The cuff passes a machine's push to the wearer's forearm, through a load cell on its outer side. Datum: the forearm's axis, at the point abreast of the cell's centre.

The forearm is 74 mm across, with a 5 mm soft liner round it. The cell is 45 mm across and has a 10 mm pilot, 1.5 mm high, and four M4 threads on a 30 mm circle at 45°. Its face lies 51.8 mm from the axis and is tilted 10° to it, nearer the arm toward the wrist. A steel plate 40 mm across and 1.5 mm thick goes under the screw heads, inside the cuff.

Two 25 mm straps close it. Each has a clamp bar with two M3 screws 14 mm apart, and a buckle with two M3 screws 37 mm apart. Peak load: 320 N and 19 N m. The arm goes in from the side. Three a year.

A shell shaped to the limb with a tilted pad, three times a year, is a job for PA12 printed in powder.

Inner radius is 37 + 5 = 42 mm, the wall 4 mm, the length 104 mm. The shell covers 200°, and the 83 mm opening lets a 74 mm forearm in. The pad is a 46 mm square with the 10° tilt built in.

At the peak, with the moment across a diagonal, one M4 screw pulls 19,000 / 30 + 320 / 4 = 710 N. The steel plate spreads this over a 4 mm web, in a recess that keeps it off the arm. An outer rib thickens the wall to nearly 7 mm at the pad's edges, where the wings bend.

The straps sit 38 mm either side of the middle. Their outer buckle screws would fall beyond the shell's ends, so lugs run out to 61.5 mm. All strap screws go into brass inserts.

CAD program (build123d, mm):

```python
"""Forearm cuff."""

from math import cos, degrees, radians, sin
from build123d import *

ELBOW_OFFSET = 99  # arm axis to the output face of the elbow drive
CLEAR = {2: 2.4, 3: 3.4, 4: 4.5, 5: 5.5}
RISE = 3  # from the drive's output face outward to the level that FORE_Z is measured from
CELL_D = 45
CELL_HIGH = 16
CELL_PILOT = 10
CELL_CIRCLE = 30
FORE_CELL_X = 178
FORE_Z = -2
CUFF_WALL = 4
FORE_CUFF_R, FORE_CUFF_HALF, FORE_CUFF_ARC, FORE_STRAP_X = 46, 52, (-100, 100), 38
CUFF_WEB = 4
CARRYING_ANGLE = 10  # the forearm cuff's axis runs outward from the middle of the elbow
FORE_PAD = (ELBOW_OFFSET + RISE + FORE_Z - CELL_HIGH) * cos(radians(CARRYING_ANGLE)) - FORE_CELL_X * sin(radians(CARRYING_ANGLE)) - FORE_CUFF_R
SEAT_HALF, SEAT_DEEP, SEAT_R, CUFF_PLATE_D, RIB_HIGH, RIB_OFFSET = 23, 20, 12, 40, 4, 7
FORE_STRAP_WIDE = 25
FORE_ANCHOR = 75
FORE_BUCKLE = -75
ANCHOR_SCREWS = [(0, -7), (0, 7)]
BUCKLE_EAR = 6
ADD, CUT = Mode.ADD, Mode.SUBTRACT
STAND = (Align.CENTER, Align.CENTER, Align.MIN)
SIDE = Plane(origin=(0, 0, 0), x_dir=(1, 0, 0), z_dir=(0, -1, 0))  # sketch x, y = piece x, z
END = Plane.YZ  # sketch x, y = piece y, z


def polar(r, angle):
    return r * cos(radians(angle)), r * sin(radians(angle))


def circle_of(count, across, first=0):
    return [polar(across / 2, first + k * 360 / count) for k in range(count)]


def rod(d, z0, z1, at=((0, 0),), plane=Plane.XY, mode=ADD):
    with Locations(*[plane.location * Pos(x, y, min(z0, z1)) for x, y in at]):
        Cylinder(d / 2, abs(z1 - z0), align=STAND, mode=mode)


def bore(d, z0, z1, at=((0, 0),), plane=Plane.XY):
    rod(d, z0, z1, at, plane, CUT)


def block(x, y, z, r=0, plane=Plane.XY, mode=ADD):
    with BuildSketch(plane.offset(z[0])) as s, Locations((sum(x) / 2, sum(y) / 2)):
        RectangleRounded(x[1] - x[0], y[1] - y[0], r) if r else Rectangle(x[1] - x[0], y[1] - y[0])
    extrude(s.sketch, z[1] - z[0], dir=plane.z_dir, mode=mode)


def outline(*corners):
    """A polygon; a corner (x, y, r) is rounded."""
    with BuildSketch() as s:
        with BuildLine():
            Polyline(*[c[:2] for c in corners], close=True)
        make_face()
        for x, y, r in (c for c in corners if len(c) == 3):
            fillet(s.vertices().sort_by_distance((x, y, 0))[0], r)
    return s.sketch


def sector(r0, r1, arc, z0, z1, mode=ADD):
    revolve(Rot(Z=arc[0]) * (SIDE * outline((r0, z0), (r1, z0), (r1, z1), (r0, z1))), Axis.Z, arc[1] - arc[0], mode=mode)


def radial(angle):
    """The plane whose z points outward from the Z axis at that angle, and whose y is Z."""
    return Plane(origin=(0, 0, 0), x_dir=(*polar(1, angle + 90), 0), z_dir=(*polar(1, angle), 0))


def half(size):
    return -size / 2, size / 2


CELL_SCREWS = circle_of(4, CELL_CIRCLE, 45)
FORE_PAD_SEAT = Pos(FORE_CUFF_R + FORE_PAD, 0) * Rot(Y=-CARRYING_ANGLE) * END.location


def cuff_seat(r, seat):
    """The pad for a load cell, with a recess inside for the plate under its screws."""
    plane = Plane(seat)
    block(half(2 * SEAT_HALF), half(2 * SEAT_HALF), (-SEAT_DEEP, 0), SEAT_R, plane)
    bore(2 * (r - CUFF_WALL), -r, r)
    bore(CELL_PILOT + 0.2, -2, 0, plane=plane)
    bore(CLEAR[4] + 0.2, -CUFF_WEB, 0, CELL_SCREWS, plane)
    bore(CUFF_PLATE_D + 0.6, -r / 2, -CUFF_WEB, plane=plane)


def buckle_screws(wide):
    return [(0, y) for y in half(wide + 2 * BUCKLE_EAR)]


def about(angle, reach, r):
    """The arc that reaches so far to each side of an angle."""
    return [angle + side * degrees(reach / r) for side in (-1, 1)]


def strap_seats(r, z, wide, anchor, buckle):
    """A lug for a strap's buckle, and holes for the inserts of its buckle and its clamp."""
    sector(r - CUFF_WALL, r, about(buckle, 7, r), *[z + v for v in half(wide + 2 * BUCKLE_EAR + 10)])
    for angle, screws in ((anchor, ANCHOR_SCREWS), (buckle, buckle_screws(wide))):
        bore(4, r - CUFF_WALL - 1, r + 1, [(x, z + y) for x, y in screws], radial(angle))


r = FORE_CUFF_R
with BuildPart() as p:
    sector(r - CUFF_WALL, r, FORE_CUFF_ARC, -FORE_CUFF_HALF, FORE_CUFF_HALF)
    fillet([e for e in p.edges() if abs(e.length - CUFF_WALL) < 0.01], 10)
    rod(2 * (r + RIB_HIGH - RIB_OFFSET), *half(2 * SEAT_HALF + 3), [(RIB_OFFSET, 0)])  # thickens the wall to about 7 at the root of the wings
    cuff_seat(r, FORE_PAD_SEAT)
    bore(CELL_D + 2, 0, RIB_HIGH, plane=Plane(FORE_PAD_SEAT))
    for z in (-FORE_STRAP_X, FORE_STRAP_X):
        strap_seats(r, z, FORE_STRAP_WIDE, FORE_ANCHOR, FORE_BUCKLE)

result = p.part
```
